On a fast vertical axis, a drag chain 35 mm wide and 24 mm deep has one leg fixed to the carriage, and this part holds that leg's end and keeps the leg from whipping. Take the lowest of this part's three M5 threads in the carriage's side face as datum, x forward and z up: two more threads lie at x 0, z 16 and x 24, z 16; the chain's end link is held by two M3 screws at x −40.5 and −16.5, z 83, with its back 62 mm out from the face; and the chain's loop never comes lower than z 344. The arm starts and stops from 1.4 m/s, and the yearly need is 600.

The chain's back stands 62 mm off the carriage and to one side of it, so the part must be both a guide and a bracket. One sheet of 2.28 mm DC01 does both, laser cut, folded and powder coated.

The guide is a channel 251 mm high and 38.8 mm wide inside, which leaves the chain 1.9 mm a side at the walls. With 1 mm a side, the bends' inside radius of 2.28 mm would leave only 32.4 mm of the back flat, and a square-edged end link would stand on the bends, 0.4 mm off the back. With 1.9 mm, 34.2 mm is flat, and the link's edges lie where the bends have risen only 0.03 mm, less than the thickness of the powder coat. Still more play would bring the foot's bend under the 9 mm lock washers of the two rear M5 screws. The walls are as deep as the chain, so the leg can't climb out sideways. It ends 100 mm below the loop's lowest point, and its wall ends are rounded where the chain might touch.

Low down, the front wall runs on to the carriage over a height of 63 mm and folds forward into a foot with three 5.5 mm holes. Two 3.4 mm holes in the back take the end link's screws.

CAD program (build123d, mm):

```python
"""Chain tray. A channel behind the chain's fixed leg, with a foot on the carriage's side face.
X runs forward, Y out of that face and Z up; the lowest M5 thread, the brief's datum, lies at x -9, y 69, z 52."""

from build123d import *

PX = (1, 0, 0)
PY = (0, 1, 0)
NY = (0, -1, 0)
BOTH = (-1, 1)
CLEARANCE = {3: 3.4, 4: 4.5, 5: 5.5, 6: 6.6, 8: 9, 10: 11}
CAR_FRONT = 24
CAR_W = 138
TRAY_SCREWS = [(-9, 52), (-9, 68), (15, 68)]
CHAIN_X = -37.5
CHAIN_W = 35
CHAIN_H = 24
CHAIN_R = 61
CHAIN_Y = -3
CHAIN_FIXED_Z = 145
CHAIN_SCREWS = [CHAIN_X + s * 12 for s in BOTH]
CHAIN_END_L = 20
TRAY_T, TRAY_TOP, TRAY_BOTTOM, TRAY_TAB_TOP = 2.28, 296, 45, 108
TRAY_PLAY = 1.9  # on each side of the chain: its end link lies on the back, not up on the bends, and the foot's bend clears the screws' washers


def at(way, x=0, y=0, z=0, turn=0):
    """A place whose z axis points along way, out of the face that it lies on."""
    return Plane((x, y, z), PY if abs(way[0]) == 1 else PX, way).location * Rot(0, 0, turn)


def rounded(*corners):
    """A face through (u, v) or (u, v, radius) corners, counter-clockwise."""
    face = Face(Wire.make_polygon([c[:2] for c in corners]))
    for u, v, *radius in corners:
        if radius:
            face = face.fillet_2d(radius[0], [face.vertices().sort_by_distance((u, v, 0))[0]])
    return face


def plain(d, depth):
    """A round hole, sunk along -z of each current location."""
    Cylinder(d / 2, depth, align=(Align.CENTER, Align.CENTER, Align.MAX), mode=Mode.SUBTRACT)


def fold(sheet, a, b, thickness, up=True):
    """Bends the sheet on plane 'sheet' 90 degrees at its edge a to b (metal on the left), with an inside radius of one thickness.
    Gives the flange's plane: origin at the middle of the bend's end, y up the flange."""
    p, q, normal = sheet.from_local_coords(a), sheet.from_local_coords(b), sheet.z_dir
    axis = Axis(p + normal * (2 * thickness if up else -thickness), (p - q) if up else (q - p))
    edge = Face(Wire.make_polygon([p, q, q + normal * thickness, p + normal * thickness]))
    revolve(edge, axis, 90)
    middle = Vertex((p + q) / 2).rotate(axis, 90).center()
    return Plane(middle, p - q, normal.rotate(Axis((0, 0, 0), axis.direction), 90))


def panel(sheet, thickness, *corners):
    extrude(sheet * rounded(*corners), thickness, dir=sheet.z_dir)


TRAY_Y = CHAIN_Y + 2 * CHAIN_R + CHAIN_H / 2

t, back = TRAY_T, Plane((0, TRAY_Y + TRAY_T, 0), PX, NY)
left, right = CHAIN_X - CHAIN_W / 2 - TRAY_PLAY + t, CHAIN_X + CHAIN_W / 2 + TRAY_PLAY - t
half, leg, wall = (TRAY_TOP - TRAY_BOTTOM) / 2, TRAY_Y - CAR_W / 2 - 3 * t, CHAIN_H - t
tab = TRAY_TAB_TOP - TRAY_BOTTOM
with BuildPart() as tray:
    panel(back, t, (left, TRAY_BOTTOM), (right, TRAY_BOTTOM), (right, TRAY_TOP), (left, TRAY_TOP))
    panel(fold(back, (left, TRAY_TOP), (left, TRAY_BOTTOM), t), t, (-half, 0), (half, 0), (half, wall - 10, 3), (half - 30, wall, 10), (-half, wall, 8))
    front = fold(back, (right, TRAY_BOTTOM), (right, TRAY_TOP), t)
    panel(front, t, (-half, 0), (half, 0), (half, leg), (half - tab, leg), (half - tab, wall, 8), (30 - half, wall, 10), (-half, wall - 10, 3))
    reach = CAR_FRONT + 3 - right - 3 * t
    panel(fold(front, (half, leg), (half - tab, leg), t, up=False), t, (-tab / 2, 0), (tab / 2, 0), (tab / 2, reach, 3), (-tab / 2, reach, 28))
    with Locations(*[at(NY, x, CAR_W / 2, z) for x, z in TRAY_SCREWS]):
        plain(CLEARANCE[5], t)
    with Locations(*[at(NY, x, TRAY_Y, CHAIN_FIXED_Z - CHAIN_END_L / 2) for x in CHAIN_SCREWS]):
        plain(CLEARANCE[3], t)

result = tray.part
```
